1,200 a year, eight to a machine, for a fixture that holds a cast aluminium cylinder block while it is measured.

- Each sits on a metal post 22 across. Datum: the post's top face and axis.
- From that face rises a neck, 4.6 across and 2 high, then an M6 thread that ends 15 above the face.
- Six of the eight carry the block by lugs with flat ends 22 across. A lug's centre is 6 beside the post's axis.
- The block's lowest face is 88 below its lugs. The fixture's deck is 63 below the post's top, and the block must not touch it.
- The block weighs 30 kg. Set down carelessly, all of it may land on one post: 294 N.
- It must not mark the casting, and a worn one is changed by hand.

The block hangs 88 below its lugs and the post gives only 63, so the head must be taller than 25. At 33 the block clears the deck by 8 mm.

Acetal is softer than the aluminium casting and doesn't mark it, yet it turns well and holds a thread. It is 30 across, wider than the post, because the lug sits 6 off the axis. The top edge is rounded to R3, so a block that slides into place meets no sharp corner, and a flat of 24 remains. About 275 mm² of the lug lies on it, so even the whole 294 N presses with only 1.1 N/mm².

An M6 hole goes 20 deep from below. The 15 mm pin therefore never bottoms, and the head seats on the post's face, which sets its height. There are no flats for a spanner; it is screwed on by hand. It is turned and tapped from bar, then parted off.

CAD program (OpenSCAD, mm):

```openscad
// Support head. The z axis is the post's axis, pointing up; the post's top face lies at z = SUPPORT_TOP, not at 0.

$fn = 96;

SUPPORT_TOP = 163;
SUPPORT_HEAD = [30, 33];
SUPPORT_PIN = [6, 15];
EDGE_RADIUS = 3;
eps = 0.01;

r = SUPPORT_HEAD[0] / 2;
top = SUPPORT_TOP + SUPPORT_HEAD[1];

// A cylinder along the z axis, from span[0] to span[1].
module rod(d, span) {
    translate([0, 0, span[0]])
        cylinder(d = d, h = span[1] - span[0]);
}

// The head's half section in (radius, z), with its top edge rounded.
module head_profile() {
    polygon(concat(
        [[0, SUPPORT_TOP], [r, SUPPORT_TOP]],
        [for (i = [0 : 24])
            let (a = i * 90 / 24)
            [r - EDGE_RADIUS + EDGE_RADIUS * cos(a),
             top - EDGE_RADIUS + EDGE_RADIUS * sin(a)]],
        [[0, top]]
    ));
}

difference() {
    rotate_extrude() head_profile();
    rod(SUPPORT_PIN[0], [SUPPORT_TOP - eps, SUPPORT_TOP + SUPPORT_PIN[1] + 5]);  // M6
}
```
